At an exoskeleton's hips and knees, the pivot's locknut faces the wearer's leg. It needs a smooth cover. Heights are from the hub's face, in mm, on the pivot's axis.
- Hub: 54 across, with a central recess 38 in diameter and 1.5 deep.
- Three M3 threads on a radius of 23, at 60°, 180° and 300°.
- The locknut is 28 across and stands 4 high; the pin's end stands 5 high.
- No more than 8 high, and nothing may catch clothing.
- At the hips a round foam pad is glued on top, so that face must be flat.
- It keeps dust off the nut and takes knocks from the leg. It carries no joint load.
- Twenty a year.

Height matters most, since every millimetre comes out of the wearer's room. The pin's end stands 5 mm above the hub, so I put the cap's inner roof at 5.5 mm and its top at 7 mm. That leaves 0.5 mm of air and a 1.5 mm roof.

It is turned from 6061-T6 bar, which suits a thin round part at this volume, and then drilled. A 37.8 mm spigot, 0.9 mm deep, centres it in the hub's recess. The 34 mm hollow clears the locknut by 3 mm all round.

The outside is 54 mm across, flush with the hub's edge, with the outer corner broken by 0.5 mm. Three counterbores, 6 mm wide and 3 mm deep, sink the M3 heads flush. They leave 4 mm of metal under each head and a flat face for the foam.

CAD program (FreeCAD, mm):

```python
"""Inner cap. Covers the locknut on the wearer's side of hip and knee, with its screw heads sunk."""

import math
import FreeCAD as App
import Part
from FreeCAD import Vector

LEAD_IN = 0.5
CAP_R = 27
CAP_PILOT = 38
CAP_HOLLOW = 34
CAP_SCREW_R = 23
INNER_CAP, INNER_CAP_WEB, INNER_CAP_SEAT = 7, 5.5, 4  # the low cap on the wearer's side


def polar(radius, angle):
    return radius * math.cos(math.radians(angle)), radius * math.sin(math.radians(angle))


def turned(profile):
    """Revolves a profile of (radius, height) about the Z axis."""
    points = [Vector(r, 0, z) for r, z in profile]
    face = Part.Face(Part.makePolygon(points + points[:1]))
    return face.revolve(Vector(0, 0, 0), Vector(0, 0, 1), 360)


def drill(shape, points, d, z0, z1):
    for x, y in points:
        shape = shape.cut(Part.makeCylinder(d / 2, z1 - z0, Vector(x, y, z0)))
    return shape


CAP_ANGLES = [60, 180, 300]
CAP_SCREWS = [polar(CAP_SCREW_R, angle) for angle in CAP_ANGLES]

pilot = CAP_PILOT / 2 - 0.1
cap = turned([
    (CAP_HOLLOW / 2, -0.9),
    (pilot - 0.3, -0.9),
    (pilot, -0.6),
    (pilot, 0),
    (CAP_R, 0),
    (CAP_R, INNER_CAP - LEAD_IN),
    (CAP_R - LEAD_IN, INNER_CAP),
    (0, INNER_CAP),
    (0, INNER_CAP_WEB),
    (CAP_HOLLOW / 2, INNER_CAP_WEB),
])
cap = drill(cap, CAP_SCREWS, 3.4, 0, INNER_CAP)
cap = drill(cap, CAP_SCREWS, 6, INNER_CAP_SEAT, INNER_CAP)

result = cap
Part.show(result)
```
